At the front of a tow tug's sensor hood, which looks down at 37 degrees, this plate closes the mouth and holds an obstacle camera behind it. From the centre of the mouth, which is 200 mm wide and 120 mm high over its sheet edges, the camera's two lenses of 26 mm stand 18 mm to left and right and reach 2 mm ahead of its mounting face, and its M5 threads, 8 mm deep, lie 48 mm to left and right. The camera weighs 0.42 kg and must keep a wide, free view; knocks from passing loads are possible, and annual demand is 60.

A camera that looks through a plate wants a thin plate, and its lenses want protection. At 3 mm the plate stands 1 mm proud of the lenses, so a flat object that brushes the hood touches steel first.

One window of 76 x 44 mm serves both lenses. It leaves 7 mm beside them and 9 mm above and below. With the lens only 1 mm deep, that edge cuts off nothing within about 80 degrees of straight ahead.

The outline is 212 x 148 mm with 4 mm corners. It overhangs the mouth by 6 mm at each side and 14 mm at top and bottom, which hides the hood's cut edges and gives the welds behind it a ledge. Two 5.5 mm holes take M5 x 10 screws, which enter the camera by 7 of its 8 mm. The plate is S235, laser-cut and powder coated black with the hood.

The part in FreeCAD (millimetres):

```python
"""Hood face."""

import FreeCAD as App
import Part
from FreeCAD import Vector

SKIN = 3
CLEAR = {3: 3.4, 4: 4.5, 5: 5.5, 6: 6.6, 8: 9, 10: 11, 12: 13.5, 16: 17.5}  # clearance holes by thread
HOOD_HALF = 100
HOOD_DEEP = 120
HOOD_RIM = (6, 14)
CAMERA_SCREW_Y = 48


def rounded_plate(length, width, radius):
    """A plate of the skin's thickness, centred on the origin, with rounded corners."""
    plate = Part.makeBox(length, width, SKIN, Vector(-length / 2, -width / 2, 0))
    corners = [e for e in plate.Edges if e.BoundBox.ZLength > SKIN / 2]
    return plate.makeFillet(radius, corners)


face = rounded_plate(2 * (HOOD_HALF + HOOD_RIM[0]), HOOD_DEEP + 2 * HOOD_RIM[1], 4)
face = face.cut(rounded_plate(76, 44, 6))
for x in (-CAMERA_SCREW_Y, CAMERA_SCREW_Y):
    face = face.cut(Part.makeCylinder(CLEAR[5] / 2, SKIN, Vector(x, 0, 0)))

result = face
Part.show(result)
```
